Both sides of a bench cabinet are closed by a plain panel that also admits cooling air: a fan at the rear draws 60 m³/h in through the two together. The same panel must fit left and right, so 1,000 are made a year. It is slid down from above into grooves 2.3 mm wide and 5 deep. Measured from the middle of the cabinet's depth and from the bench, the groove floors lie 198 mm to the front and rear, and at heights of 19 and 303 mm. An M4 earth stud with a 5.5 mm collar is welded to the inner face, 128 mm behind the middle and 271 mm up. Live parts lie behind the panel, so it must meet IP20. The cabinet is carried by hand and works indoors at 5 to 40 °C.

The grooves hold the panel on all four edges, so it can stay flat, without folds or screws. I laser-cut it from 2 mm 5052 aluminium, which is light to carry and takes a welded stud, and powder coat it. The stud is welded on first and masked, so that its earth lead meets bare metal. At 395.2 x 283.2 mm it has 0.8 mm of play between the groove floors each way.

Air enters by four columns of 38 slots, each 27 x 3 mm. The 3 mm width keeps fingers from live parts. One panel has about 12,000 mm² open, so its half of the air passes at 0.0083 / 0.0120 = 0.7 m/s, slow enough to cost the fan little pressure.

The slots are 6 mm apart, which leaves 3 mm ribs. Between the columns of each pair a 9 mm strip stays whole, and the earth stud's collar fits on it. The pattern is symmetrical, so the cut panel serves either side. Its stud then makes it a left or a right one, as it must lie to the rear and near the top: 500 a year are welded each way, as mirror images.

The part in CadQuery (millimetres):

```python
"""Side panel, about its own middle, which stands 160.6 mm above the bench. y points upwards, and the outer face lies on z = 0."""

import cadquery as cq

DEPTH = 500
HEIGHT = 304
FRAME = 15
RIM, BAND = 29, 28  # depth of the plain end frame and of the ribbed band behind it
POST_D = RIM + BAND
GROOVE_D = 5
EDGE_PLAY = 0.8
SKIN_T = 2
VENT, VENT_ROWS, VENT_PITCH, VENT_COLUMNS = (27, 3), 38, 6, (-146, -110, 110, 146)
SIDE_PANEL = (DEPTH - 2 * (POST_D - GROOVE_D) - EDGE_PLAY, HEIGHT - 2 * (FRAME - GROOVE_D) - EDGE_PLAY)

vents = [(x, (row - (VENT_ROWS - 1) / 2) * VENT_PITCH) for x in VENT_COLUMNS for row in range(VENT_ROWS)]

panel = (
    cq.Workplane("XY")
    .rect(*SIDE_PANEL)
    .extrude(-SKIN_T)
    .edges("|Z")
    .fillet(1)
)

result = panel.cut(
    cq.Workplane("XY")
    .pushPoints(vents)
    .slot2D(*VENT)
    .extrude(-SKIN_T)
)
```
